- The face to which users bolt their tools, under the wrist of a 300 kg palletizing robot.
- Datum: the output face of the wrist reducer, looking down, and its axis.
- Reducer: 140 mm pilot that stands 7 mm out of the still case, twelve M8 threads on a 122 mm circle, an O-ring of 100 mm bore in its face, and a grease drain hole at 38 mm radius, midway between two of the threads.
- On the axis: a tube, 35 mm outside and 29 mm inside, that stands in this part over 18 mm of length. Hose and cable run through it.
- Tool side: ISO 9409-1-160-6-M10, with a 100 mm centring bore and a 10 mm dowel at 80 mm radius.
- A setting gauge finds the rim with an 8 mm pin, 15 mm below the datum and opposite the dowel.
- Load: 300 kg centred 310 mm under the tool face, with 4.1 kN sideways; 1.2 kN m of twist.
- 100 pieces a year.

Everything here is round and must share one axis, so it is turned from C45, with the reducer's pilot and the tube's seat cut in one chucking. Drilling and counterboring follow, and it is blackened.

The depth adds up from its neighbours: 18 mm of tube seat, a 9 mm floor and an 8 mm centring bore put the tool face 35 mm below the reducer. A 5 mm rim reaches up round the reducer's pilot. The outside is 200 mm, which leaves 15 mm of steel beyond the M10 threads.

The twelve M8 screws sit in counterbores 13 mm deep, so their heads stay under the tool face. Sideways load gives 4.1 × 0.345 = 1.4 kN m, or about 4 kN on the worst screw, against some 24 kN of preload. A plugged M10 × 1 hole meets the grease drain, so the reducer empties without taking the flange off.

The model, in CadQuery:

```python
"""Tool flange."""

from math import cos, radians, sin, tan
import cadquery as cq

STOCK = 4  # cuts run so far past a face, and 1 mm more
LEAD_IN = 0.8
TAP_DRILL = {3: 2.5, 4: 3.3, 5: 4.2, 6: 5, 8: 6.8, 10: 8.5, 12: 10.2, 16: 14, 20: 17.5}
CLEARANCE = {3: 3.4, 4: 4.5, 5: 5.5, 6: 6.6, 8: 9, 10: 11, 12: 13.5, 16: 17.5, 20: 22}
SPOT_FACE = {4: 8, 5: 10, 6: 11, 8: 15, 10: 18, 12: 22, 16: 28, 20: 33}

ZERO_PIN = 8  # of the gauge that sets the flange to its zero
GREASE_PLUG = 10
GREASE_PITCH = 1
DRAIN = (38 * cos(radians(30)), 38 * sin(radians(30)))
DOWEL = (10, 24)
TOOL_FACE = -35  # on reducer 4's z
TOOL_END = 5
RECESS = -27
SEAT = -22  # the heads of the carrier screws bear here
TOOL_SCREW, TOOL_THREAD = 10, 23
CARRIER_SCREW = 8


def drill_point(d):
    return d / 2 / tan(radians(59))


def blind_hole(at, d, depth):
    """A drilled hole that goes down from the plane and ends in a drill point."""
    tool = (
        cq.Workplane("XZ")
        .polyline([(0, 0), (d / 2, 0), (d / 2, -depth), (0, -depth - drill_point(d))])
        .close()
        .revolve(360, (0, 0, 0), (0, 1, 0))
    )
    return tool.val().moved(cq.Location(at))


def tool_circle(z):
    return cq.Workplane("XY", origin=(0, 0, z)).polarArray(160 / 2, 30, 360, 6)


def carrier_circle(z):
    return cq.Workplane("XY", origin=(0, 0, z)).polarArray(122 / 2, 15, 360, 12)


# ISO 9409-1-160-6-M10
section = [
    # outside
    (100 - LEAD_IN, TOOL_FACE),
    (100, TOOL_FACE + LEAD_IN),
    (100, TOOL_END - LEAD_IN),
    (100 - LEAD_IN, TOOL_END),
    # inside
    (70 + LEAD_IN, TOOL_END),
    (70, TOOL_END - LEAD_IN),
    (70, 0),
    (17.5 + LEAD_IN, 0),
    (17.5, -LEAD_IN),
    (17.5, -18),
    (14.5 + LEAD_IN, -18),
    (14.5, -18 - LEAD_IN),
    (14.5, RECESS + LEAD_IN),
    (14.5 + LEAD_IN, RECESS),
    (50, RECESS),
    (50, TOOL_FACE + LEAD_IN),
    (50 + LEAD_IN, TOOL_FACE),
]
flange = cq.Workplane("XZ").polyline(section).close().revolve(360, (0, 0, 0), (0, 1, 0))

# tool screws: drilled through, tapped from the tool face
flange = flange.cut(tool_circle(TOOL_FACE).circle(TAP_DRILL[TOOL_SCREW] / 2).extrude(TOOL_END - TOOL_FACE + 1))
flange = flange.cut(tool_circle(TOOL_FACE).circle(TOOL_SCREW / 2).extrude(TOOL_THREAD))

# carrier screws: sunk heads and clearance holes
flange = flange.cut(carrier_circle(SEAT).circle(SPOT_FACE[CARRIER_SCREW] / 2).extrude(TOOL_FACE - SEAT - 1))
flange = flange.cut(carrier_circle(SEAT).circle(CLEARANCE[CARRIER_SCREW] / 2).extrude(-SEAT + STOCK + 1))

# grease drain, tapped from the recess
drain = cq.Workplane("XY", origin=(*DRAIN, RECESS))
flange = flange.cut(drain.circle((GREASE_PLUG - GREASE_PITCH) / 2).extrude(29))
flange = flange.cut(drain.circle(GREASE_PLUG / 2).extrude(12))

# dowel hole in the tool face, and zero hole in the rim
flange = flange.cut(
    cq.Workplane(obj=blind_hole(cq.Plane((80, 0, TOOL_FACE), (1, 0, 0), (0, 0, -1)), DOWEL[0], DOWEL[1] / 2))
)
flange = flange.cut(
    cq.Workplane(obj=blind_hole(cq.Plane((-100, 0, -15), (0, 1, 0), (-1, 0, 0)), ZERO_PIN, 12))
)

result = flange
```
